Each sensor has three of these, 60,000 a year in all. They carry tiny capacitance signals from the front of a ceramic disc to a circuit board on its back.

Requirements, with heights from the disc's front face:
- The disc is 2.5 thick, with 0.7 holes that open in gilded wells at the front. Silver-filled epoxy fills the wells and makes the contact.
- Another disc lies 0.02 beyond the front face, so nothing may stand proud there.
- The board lies from 2.5 to 3.3, also with 0.7 holes, and is soldered on its far side.
- There is 3 mm of free room above the board.
- Contact must stay steady from -20 to 80 °C. Current is negligible.

A straight piece of wire does the job. It is phosphor bronze, straightened, cut to length and silver plated: silver-filled epoxy keeps a steady contact on silver, which it does not on tin, and silver also takes solder.

The 0.5 diameter leaves 0.1 all round in the holes for epoxy and for small errors between disc and board. The length is 4.1. Starting flush with the front face, it passes 2.5 of ceramic and 0.8 of board, and leaves 0.8 standing for the solder. A head or a bend would only get in the way of threading the board over three pins at once.

The model, in CadQuery:

```python
"""Cell pin."""

import cadquery as cq

PIN_D = 0.5
PIN_L = 4.1

result = cq.Workplane("XY").circle(PIN_D / 2).extrude(PIN_L)
```
